This bracket joins a robot's nodding head to the servo in its neck. Take the servo's axis as datum.

The servo has a driven disc on one side, face 20 from the case's middle, and an idle disc on the other that sits at 20.4 and slides freely on its stub, by 0.4 in or out. Both are 20 across with M3 threads on a 14 circle; the driven one has a screw head in its middle, 5.7 across, and this screw goes in after the bracket, through its arm. The neck leaves room for the bracket only from the front, and on each side up to 25.5 from the middle, screw heads (1.65) included.

The head has four M3 threads facing forward, 22 ahead of the axis, at ±35 across and 20 and 41 up. A spring of 0.8 wire with 7 mm loops must hook on 8 ahead of the axis and about 62 up, pulling down and back with up to 18 N.

The head swings 20° down and 40° up. A hand may force it until the servo yields at 2.94 N m. Make 100 a year.

Room decides the material. Between disc and limit there are about 5 mm a side, less 1.65 for the screw heads, and a plastic arm that thin would twist. Aluminium 5052-H32, 2.66 mm thick, fits and bends without cracking. Laser cutting and a press brake need no tooling for a hundred pieces.

A U with arms 22 mm wide reaches round the servo. It is 40.4 mm wide inside; the idle disc slides on its stub by up to 0.4 mm either way and so takes up the error of the bends. If the driven arm carries the full 2.94 N m, its 22 mm width, less the holes at the disc, sees 2,940 / 128 mm³ = 23 MPa. The web is weaker, as it takes the same moment across its thickness. Between the reliefs, where it is 29.3 mm wide, it bends at 2,940 / 34.5 mm³ = 85 MPa. Beside the driven arm its 22 mm strip twists at 2,940 / 48 mm³ = 61 MPa of shear, which counts as 106 MPa of tension. The alloy yields at about 190 MPa, so the fork holds, with a factor of 1.8.

Wings make the web 82 mm wide, to reach the head's four screws. At the top a 10 mm tab bends back over the neck, and the spring hangs on the 3 mm bar between its hole and its tip. With the head down, the spring pulls back as well as down, on a lever of 20.4 mm from the tab's root at the wings' top edge. At 18 N the root sees about 31 MPa.

The model, in CadQuery:

```python
"""Tilt fork. A bent U that grips both discs of the tilt servo, with wings for the head shell and a tab for the spring.

The origin is on the servo's axis, in the middle of its case; x runs across toward the driven disc, y up and z ahead."""

import cadquery as cq

M3_CLEAR = 3.4
DISC_FACE = 20
DISC_PCD = 14
PILOT_D = 6  # takes the head of the disc's centre screw
DISC_HOLES = [(DISC_PCD / 2, 0), (0, DISC_PCD / 2), (-DISC_PCD / 2, 0), (0, -DISC_PCD / 2)]
FORK_T, FORK_BEND, FORK_ARM, FORK_REACH = 2.66, 2.7, 22, 22  # FORK_REACH: from the axis to the web
IDLER_FLOAT = 0.4  # the idler disc slides on its stub, and takes up the error of the fork's bends
FORK_MIDDLE, FORK_INSIDE = -IDLER_FLOAT / 2, DISC_FACE + IDLER_FLOAT / 2
FORK_WING_W, FORK_WING = 82, (14, 47)
FORK_SCREWS = [(x, y) for x in (-35, 35) for y in (20, 41)]  # from the tilt axis
TAB_W, TAB_UP, TAB_AHEAD, TAB_BAR = 10, 64, 8, 3  # the loop hangs on the bar between the tab's hole and its tip


def fork_web():
    """The flat between the fork's bends, and its wings; a relief parts each wing from its bend."""
    base = cq.Workplane("XY", origin=(0, 0, FORK_REACH))
    flat = (
        base.center(0, FORK_WING[0])
        .rect(2 * (DISC_FACE - FORK_BEND - FORK_T), 2 * FORK_WING[0])
        .extrude(FORK_T)
    )
    wings = (
        base.center(0, sum(FORK_WING) / 2)
        .rect(FORK_WING_W, FORK_WING[1] - FORK_WING[0])
        .extrude(FORK_T)
        .edges("|Z")
        .fillet(6)
    )
    screws = base.pushPoints(FORK_SCREWS).circle(M3_CLEAR / 2).extrude(FORK_T)
    return flat.union(wings).cut(screws)


def spring_tab():
    """The tab bent back from the top of the web, with the hole for the spring's loop."""
    tip = TAB_AHEAD - TAB_BAR / 2
    return (
        cq.Workplane("YZ", origin=(-TAB_W / 2, 0, 0))
        .polyline([
            (FORK_WING[1], front),
            (TAB_UP, front),
            (TAB_UP, tip),
            (TAB_UP - FORK_T, tip),
            (TAB_UP - FORK_T, FORK_REACH),
            (FORK_WING[1], FORK_REACH),
        ])
        .close()
        .extrude(TAB_W)
        .edges("|X and >Y and >Z")
        .fillet(FORK_BEND + FORK_T)
        .edges(cq.selectors.NearestToPointSelector((0, TAB_UP - FORK_T, FORK_REACH)))
        .fillet(FORK_BEND)
        .cut(
            cq.Workplane("XZ", origin=(0, TAB_UP, 0))
            .center(0, TAB_AHEAD + (TAB_BAR + M3_CLEAR) / 2)
            .circle(M3_CLEAR / 2)
            .extrude(FORK_T)
        )
    )


outer, front = FORK_INSIDE + FORK_T, FORK_REACH + FORK_T
side = cq.Workplane("YZ", origin=(FORK_MIDDLE - outer, 0, 0))

inside = (
    cq.Workplane("XY", origin=(FORK_MIDDLE, 0, 0))
    .box(2 * FORK_INSIDE, 2 * FORK_ARM, 2 * FORK_REACH)
    .edges("|Y and >Z")
    .fillet(FORK_BEND)
)

fork = (
    side.moveTo(-FORK_ARM / 2, front)
    .lineTo(-FORK_ARM / 2, 0)
    .threePointArc((0, -FORK_ARM / 2), (FORK_ARM / 2, 0))
    .lineTo(FORK_ARM / 2, front)
    .close()
    .extrude(2 * outer)
    .edges("|Y and >Z")
    .fillet(FORK_BEND + FORK_T)
    .cut(inside)
    .cut(side.circle(PILOT_D / 2).extrude(2 * outer))
    .cut(side.pushPoints(DISC_HOLES).circle(M3_CLEAR / 2).extrude(2 * outer))
    .union(fork_web())
    .union(spring_tab())
)

result = fork
```
